- Lets a toy's torso swing 35° on a fixed journal, about 0.6 times a second, and keeps it centred sideways.
- Datum: journal axis; y toward the back shell, z outward from the toy's middle.
- Journal: ABS, 25.05 mm across at z = 16.5, tapering to 24.8 at z = 28.5. The gearbox face is at z = 17.
- Belly shell: wall 2.2 mm thick, from z = 24.2 to 26.4 at the axis, leaning in 0.6° to 24.05 and 26.25 at the slot's floor; above about y = 5 it thins from 1.75 to 1.1 mm. It has a slot open toward +y. Its floor has a 15.25 mm radius and its sides lean out 3°.
- Back shell: a post comes down to y = 35.55 when the shells close, and a finger beside it to y = 33, inboard of z = 24.3.
- Right side only: the hip crank and its link turn above the axis, outside the gearbox. Their screw's head reaches z = 24.2, and the crank floats 0.2 mm either way.
- The leg begins at z = 26.8.
- Load up to 25 N, along the back or toward +y.
- Light grease, no upkeep; two per toy, 400,000 a year.

A slot in the belly lets that shell come up round the journal, but leaves the journal uncaged above. This piece closes the ring and fills the slot. Acetal runs well on ABS with little grease, and moulds in one shot.

The plate is 2.1 mm thick, close to the belly's wall below the seam and thicker than it above. It stands up to 0.45 mm proud of the wall outside, still 0.3 mm from the leg. Its sides lean as the slot does, and its top at y = 35.5 stands 0.05 mm under the back's post, so the closed shells trap it without a screw. The back's finger, 0.1 mm behind the plate, keeps its top from tipping inward.

The bore is 25.1 mm, about 0.2 mm over the journal there. The upper half bears on the plate alone: 25 / (25 × 2.1) = 0.5 MPa, which is light.

Below the axis, half a sleeve runs in to z = 17.2. Above it there is no room for one, as the crank and link turn there on the right. Their screw passes 0.2 mm behind the plate, which is all that the bearing can move in; the crank then still has 0.2 mm to give, so the two may touch but can't jam. With 0.2 mm to the gearbox on each side and 0.15 mm at the lip, the pair centres the torso to within 0.35 mm either way. A lip of 16.8 mm radius behind the belly's wall stops the bearing from working outward: with the torso in the middle, it meets the leaning wall after about 0.15 mm, half the way to the leg. With the torso right over to one side, the plate there can touch the leg, but isn't pressed on it: the back's finger pushes it out by only 0.35 - 0.1 = 0.25 mm of the 0.3 mm.

CAD program (build123d, mm):

```python
"""Hip bearing. A closed ring on the journal. Its plate fills the belly's slot and stands against the back; half a sleeve runs in to the gearbox"""

import math
from build123d import *

PLAY = 0.2
SHUT_OFF = 3
SIDE = Rot(90, 0, 0)  # stands a flat outline upright: its Y becomes Z
HIP_WALL = 26.5
TRUNNION = 25
BEARING_R, BEARING_T, BEARING_TOP, BEARING_LIP = 15.2, 2.1, 35.5, 16.8  # the hip's bearings
BOX_HALF = 17
CUT = Mode.SUBTRACT


def contour(corners, grow=0.0, z=0.0):
    """A closed outline through corners (x, y) or (x, y, radius), anticlockwise, moved outward by grow."""
    spots, ends = [Vector(c[0], c[1], z) for c in corners], []
    for k, p in enumerate(spots):
        a, b = (p - spots[k - 1]).normalized(), (spots[(k + 1) % len(spots)] - p).normalized()
        turn = math.atan2(a.cross(b).Z, a.dot(b))
        out = Vector(a.Y + b.Y, -a.X - b.X).normalized()
        p = p + out * (grow / math.cos(turn / 2))
        r = max(corners[k][2] + math.copysign(1, turn) * grow, 0.2) if len(corners[k]) > 2 else 0
        reach = r * abs(math.tan(turn / 2))
        ends.append((p - a * reach, p - out * math.copysign(r / math.cos(turn / 2) - r, turn), p + b * reach) if r else (p,))
    edges = []
    for here, following in zip(ends, ends[1:] + ends[:1]):
        if len(here) > 1:
            edges.append(Edge.make_three_point_arc(*here))
        edges.append(Edge.make_line(here[-1], following[0]))
    return Wire(edges)


def outlined(corners):
    """A face for a sketch, from its corners."""
    return Face(contour(corners))


def turned(points):
    """An outline of (radius, z) corners, revolved about Z."""
    return Solid.revolve(Face(contour(points).moved(SIDE)), 360, Axis.Z)


def cradle(r, top):
    """A slot with a round floor about the origin. The mould shuts along its edges, so they lean up to its top."""
    floor = r * math.tan(math.radians(45 - SHUT_OFF / 2))
    wide = floor + (top + r) * math.tan(math.radians(SHUT_OFF))
    return [(-floor, -r, r - 0.05), (floor, -r, r - 0.05), (wide, top), (-wide, top)]


face, r = HIP_WALL - BEARING_T, TRUNNION / 2 + 0.05
with BuildPart() as part:
    with BuildSketch(Plane.XY.offset(face)):
        add(outlined([(-BEARING_R, 0), (BEARING_R, 0), *cradle(BEARING_R, BEARING_TOP)[2:]]))
    extrude(amount=BEARING_T)
    with BuildSketch(Plane.XZ):
        add(outlined([(r - 1, BOX_HALF + PLAY), (r + 1.8, BOX_HALF + PLAY), (r + 1.9, face - 2), (BEARING_LIP, face - 2),
                      (BEARING_LIP, face - 0.5), (BEARING_R, face - 0.5), (BEARING_R, HIP_WALL), (r - 1, HIP_WALL)]))
    revolve(axis=Axis.Z, revolution_arc=-180)
    add(turned([(0, BOX_HALF), (r + 0.5, BOX_HALF), (r + 0.15, BOX_HALF + 0.8), (r, face), (r, HIP_WALL), (0, HIP_WALL)]), mode=CUT)

result = part.part
```
